- Job: the far elbow pin of a trailer's scissor jack. It joins two arms and is also the nut that the jack's screw draws along.
- Screw: Tr14 x 3, crossing the pin's middle at right angles and pulling with 17.6 kN.
- Arms: four ears with 26.4 mm holes, centred 24.75 and 27.75 mm either side of the middle.
- Ends: a 3 mm ring outside the ears, then caps 65 mm apart. Each cap is 3.5 mm thick with a 16 mm bore, and can be struck inwards to 14.5 mm over its inner 2 mm.
- Stops: folded, a riveted head on the screw's tip, 18 mm across and 2.5 mm high, must lie within the pin's outline. At full height a 20 mm wide pinch in the screw meets the opposite side.
- Conditions: greased thread, road salt outside.
- Quantity: 100,000 a year.

Making the pin itself the nut saves a separate piece, but the screw's hole takes metal from the place that bends most. Half the pull, 8.8 kN, works on a lever of about 22 mm. The section beside a 14 mm hole in a 26 mm pin has a modulus of about 430 mm³, which gives 450 MPa. I use 23MnB4, headed, machined, then tempered to HRC 34, with zinc flake against salt.

Each end has a 16 mm spigot with a 14.5 mm groove at its root, into which the cap is struck.

The side towards the screw's tip has a 19 mm seat, 2.5 mm deep, so the riveted head lies sunk. The other side has a 1.5 mm spot face, a flat for the full-height stop. Between them 22 mm of thread remains, about seven turns. Over their flanks the pull is about 41 MPa.

The model, in CadQuery:

```python
"""Threaded trunnion."""

import cadquery as cq

UPPER_W, SIDE_PLAY = 58, 0.5
EAR_HOLE = 26.4
TRUNNION_D = 26
SPACER = (EAR_HOLE, 29, 3)
TRUNNION_L = UPPER_W + 2 * (SPACER[2] + SIDE_PLAY)
SEAT_D = 29
INNER_SEAT = 1.5
TIP_SEAT_D = 19  # the screw's riveted tip lies sunk in the threaded trunnion
CAP_H = 3.5
SPIGOT_D, GROOVE_D, GROOVE_L = 16, 14.5, 2  # each cap is staked into a groove round a spigot of its trunnion
SCREW_D = 14
TIP_H = 2.5


def trunnion_section():
    end, groove, spigot = TRUNNION_L / 2, GROOVE_D / 2, SPIGOT_D / 2
    half = [(TRUNNION_D / 2, end), (groove, end), (groove, end + GROOVE_L), (spigot, end + GROOVE_L), (spigot, end + CAP_H), (0, end + CAP_H)]
    return cq.Workplane("XZ").polyline([(x, -z) for x, z in reversed(half)] + half).close()


def trunnion(cross_hole, *seats):
    """Along z, with a spigot for a cap on each end. The screw crosses it along y; the first seat (diameter, depth) faces away from the screw's tip."""
    part = (
        trunnion_section()
        .revolve(360, (0, 0, 0), (0, 1, 0))
        .edges(cq.selectors.RadiusNthSelector(-1))
        .fillet(0.4)
    )
    for side, y, (diameter, depth) in zip(("XZ", "ZX"), (-TRUNNION_D / 2, TRUNNION_D / 2), seats):
        part = (
            part.copyWorkplane(cq.Workplane(side, origin=(0, y, 0)))
            .pushPoints([(0, 0)])
            .cboreHole(cross_hole, diameter, depth)
        )
    return part


result = trunnion(SCREW_D, (SEAT_D, INNER_SEAT), (TIP_SEAT_D, TIP_H))
```
